- Steers a hand-moved tray between two fixed guides, so it doesn't cock and jam when pulled at one corner.
- Datum: the deck is z = 0, x from the tray's middle, y from the strip's middle.
- Tray: 1.2 mm sheet, underside at z 16.5, with 3.2 mm holes at x 118.65, y ±40 for M3 × 10 screws from above.
- Guide: stainless, with an upright inner face at x 123.8, flat from z 2.4 to 7.1. Screw heads on its foot reach z 2.85, and slots there let it be set to the tray, 1 mm either way in x.
- Tray aprons: inner faces at y −59.8 and 56.8, with inner bend radii of 4 and 1.2 mm where they meet the tray's underside.
- Motion: 145 mm by hand, dry, many times a day; the side load is a few newtons.
- Solvent drips.
- 300 a year.

Cocking depends on play and length, so the strip should be long and close to the guide. It is 111 mm long, which just fits between the aprons' bends, and 10 mm wide, which leaves 0.15 mm to the guide's face. With a strip on each side and the guides set to this gap, the tray can turn by no more than about 0.3 / 111, or 0.15°.

Acetal slides dry on stainless steel, barely swells in the solvents and machines to size. At 13 mm high the strip hangs to z 3.5. That overlaps the flat of the guide by 3.6 mm and passes 0.65 mm above the screw heads.

Two M3 threads run right through it, and the screws reach 8.8 mm into the plastic, ample for a few newtons. The upright corners are rounded at 2 mm so they don't dig into the guide. It is milled from sheet and needs no finish.

The model, in FreeCAD:

```python
"""Side strip. The origin is the middle of its top face, which sits at x 118.65, z 16.5 from the brief's datum."""

import FreeCAD as App
import Part
from FreeCAD import Vector

CORNER_R = 2
SLIDER = (160, 111, 16.5)
STRIP = (10, SLIDER[1], 13)
STRIP_SPAN = 80
THREADS = {"M3": (3, 0.5, 2.5, 3.4), "M4": (4, 0.7, 3.3, 4.5), "M5": (5, 0.8, 4.2, 5.5), "M6": (6, 1, 5, 6.6), "M8x1": (8, 1, 7, 9), "1/4-20": (6.35, 1.27, 5.1, 6.8), "G1/8": (9.728, 0.907, 8.8, 10)}

part = Part.makeBox(*STRIP, Vector(-STRIP[0] / 2, -STRIP[1] / 2, -STRIP[2]))
part = part.makeFillet(CORNER_R, [e for e in part.Edges if e.BoundBox.ZLength > STRIP[2] / 2])
for y in (-STRIP_SPAN / 2, STRIP_SPAN / 2):
    part = part.cut(Part.makeCylinder(THREADS["M3"][0] / 2, STRIP[2] + 2, Vector(0, y, -STRIP[2] - 1)))

result = part
Part.show(result)
```
